When a spring-driven switch shaft reaches either end of its 70° swing, an arm on it runs into an elastomer buffer. Design what holds the two buffers to the switch's steel side plate, which is 5 mm of S235. From the shaft's axis, the arm reaches 109 mm; it is 28 mm wide, and its mid-plane lies 27 mm from the plate. Each buffer is 37 mm in diameter and 33 mm long, with an M8 stud 20 mm long. It meets the arm squarely at 90 mm radius, so its seat lies 47 mm from the arm's centre line at that end of the swing. The plate ends less than 20 mm behind each seat. A buffer takes up to 45 J while the arm overruns by 7°. It works inside a closed, unheated outdoor cabinet, and 600 are needed a year.

Stopping 45 J over 7° at 90 mm, or 11 mm, takes a mean force of 4.1 kN. I fold one strip of 8 mm S355 round the arm's swing and weld it by its edge to the side plate. Its two end legs are the buffer seats, and the strip between them ties them together.

At 27 mm from the plate the mean force gives 111 N m. A leg 56 mm long and 8 mm thick would bend at about 185 MPa from its weld alone. The peak may be twice that, so the folded corner must share the load; this needs a test. The plate needs that help even at the mean force: it ends at most 12 mm behind each leg, so nearly the whole moment enters it on the arm's side. There its 5 mm would bend at about 475 MPa, and S235 yields at 235 MPa, so the corner must take more than half the moment. The test must look for a bent plate as well as a bent leg.

The strip is 50 mm high, so the whole buffer bears on it. It passes 124 mm from the axis, 15 mm beyond the arm's tip. Inside bend radii are 12 mm. The two stud holes are 9 mm.

The model, in OpenSCAD:

```openscad
// Buffer bracket. Stands on edge on the side plate, round the swing of the buffer arm.
// z is the shaft's axis; the plate's face is z = 0, and the bracket reaches from it toward -z.

$fn = 96;

CLEARANCE = [[4, 4.2], [6, 6.6], [8, 9], [10, 11], [12, 13.5], [16, 17]];  // holes by bolt or rivet
SHAFT_SWING = 70;
BUFFER_R = 90;
BUFFER_IN = 27;
BUFFER_L = 33;
BUFFER_STUD = 8;
BUFFER_ARM_W = 28;
BUFFER_BRACKET_T = 8;
eps = 0.01;

function polar(radius, angle, centre = [0, 0]) = centre + radius * [cos(angle), sin(angle)];

function heading(a, b) = atan2(b.y - a.y, b.x - a.x);

function reversed(points) = [for (i = [len(points) - 1 : -1 : 0]) points[i]];

// A line of left turns, rounded to radius r and then shifted to its right.
function side(line, r, shift) = let (last = len(line) - 1) concat(
    [polar(shift, heading(line[0], line[1]) - 90, line[0])],
    [for (i = [1 : last - 1])
        let (
            start = heading(line[i - 1], line[i]),
            bend = (heading(line[i], line[i + 1]) - start + 360) % 360,
            centre = polar(r / cos(bend / 2), start + bend / 2 + 90, line[i]),
            steps = ceil($fn * bend / 360)
        )
        for (k = [0 : steps]) polar(r + shift, start - 90 + bend * k / steps, centre)],
    [polar(shift, heading(line[last - 1], line[last]) - 90, line[last])]
);

// The section of a folded strip about its centre line, with inside radius r.
module folded(line, t, r) {
    polygon(concat(
        side(line, r + t / 2, t / 2),
        reversed(side(line, r + t / 2, -t / 2))
    ));
}

// The foot of a buffer, about the shaft; the arm swings clockwise from x.
module buffer_place(way) {
    rotate([0, 0, (way - 1) * SHAFT_SWING / 2])
        translate([BUFFER_R, way * (BUFFER_ARM_W / 2 + BUFFER_L), -BUFFER_IN])
            rotate([90 * way, 0, 0])
                children();
}

height = 50;
inward = 18;
outward = 38;
turn = SHAFT_SWING / 2;
leg = (BUFFER_ARM_W + BUFFER_BRACKET_T) / 2 + BUFFER_L;

function leg_ends(radius) =
    [for (way = [-1, 1]) polar(leg, way * (turn + 90) - turn, polar(radius, (way - 1) * turn))];

tip = leg_ends(BUFFER_R - inward);
knee = leg_ends(BUFFER_R + outward);

difference() {
    translate([0, 0, -height])
        linear_extrude(height)
            folded(
                [tip[0], knee[0], polar((BUFFER_R + outward) / cos(turn), -turn), knee[1], tip[1]],
                t = BUFFER_BRACKET_T,
                r = 1.5 * BUFFER_BRACKET_T
            );
    for (way = [-1, 1])
        buffer_place(way)
            translate([0, 0, -BUFFER_BRACKET_T - eps])
                cylinder(d = lookup(BUFFER_STUD, CLEARANCE), h = BUFFER_BRACKET_T + 2 * eps);
}
```
